- Fixes the two upright cheek plates of a crane-like arm to the top of a slewing gear.
- Datum: the slew axis at the gear's top face; x lies in the arm's plane.
- Gear: M5 screws pass through it into the bearing below at (±30, ±12.4). Two 6 mm dowels stand up 8 mm at (±21, 0). A cable bore of 28 mm must stay open.
- Cheeks: 6 mm thick, inner faces 45 mm apart, kept apart by a spacer. Each has four M6 clearance holes at x = ±19 and ±33, 21 mm above the gear and 12 mm above its lower edge.
- A pinion turns beside the gear, 94 mm from the axis at its nearest.
- Loads: 250 N m tipping in the arm's plane, 100 N m of slewing torque.
- Outdoors. Ten a year, one per machine.

Play here would show at the camera several metres away, so the foot is one block with a channel that grips both cheeks. It is sawn from 6061-T6 flat bar to 80 × 80 × 32 mm and milled. The channel is nominally 45 + 2 × 6 = 57 mm wide and is cut to the measured stack of cheeks and spacer. Walls of 11.5 mm remain, and four M6 bolts clamp across them.

The floor is 9 mm thick, so the cheeks stand on it and their bolt holes line up. It covers the 8 mm dowels, which take the slewing torque. Counterbores 5.5 mm deep sink the M5 heads below the spacer and leave 3.5 mm under them.

Tipping about the block's edge, the far pair of screws works at 70 mm: 250 / (2 × 0.07) = 1.8 kN each. Under an 8.5 mm head that shears the floor at about 19 MPa.

The model, in CadQuery:

```python
"""Mast foot."""

import math
import cadquery as cq

SIDES = (-1, 1)
CLEAR = {3: 3.4, 4: 4.5, 5: 5.5, 6: 6.6, 8: 8.5, 10: 10.5}


def polar(radius, angle):
    return radius * math.cos(math.radians(angle)), radius * math.sin(math.radians(angle))


SLEW_BORE = 28  # the harness rises through gear, foot and spacer
RING_INNER = [polar(65 / 2, 22.5 + 45 * k) for k in range(8)]
FOOT_SCREWS = [(x, y) for x, y in RING_INNER if abs(x) > abs(y)]
DOWEL_D = 6
FOOT_DOWEL_X = 21
GAP = 45
CHEEK_T = 6
FOOT_L, FOOT_W, FOOT_H, FOOT_FLOOR, FOOT_COUNTERBORE = 80, 80, 32, 9, (10, 5.5)
FOOT_BOLTS, FOOT_BOLT_Z = (-33, -19, 19, 33), 21  # their ends stand out of the nuts on the -y side

floor = cq.Workplane("XY", origin=(0, 0, FOOT_FLOOR))
side = cq.Workplane("XZ", origin=(0, -FOOT_W / 2, FOOT_BOLT_Z))

result = (
    cq.Workplane("XY")
    .box(FOOT_L, FOOT_W, FOOT_H, centered=(True, True, False))
    .cut(floor.box(FOOT_L, GAP + 2 * CHEEK_T, FOOT_H, centered=(True, True, False)))
    .copyWorkplane(floor)
    .pushPoints(FOOT_SCREWS)
    .cboreHole(CLEAR[5], *FOOT_COUNTERBORE)
    .copyWorkplane(side)
    .pushPoints([(x, 0) for x in FOOT_BOLTS])
    .hole(CLEAR[6], FOOT_W)
    .copyWorkplane(floor)
    .pushPoints([(0, 0)])
    .hole(SLEW_BORE, FOOT_FLOOR)
    .copyWorkplane(floor)
    .pushPoints([(s * FOOT_DOWEL_X, 0) for s in SIDES])
    .hole(DOWEL_D + 0.05, FOOT_FLOOR)
)
```
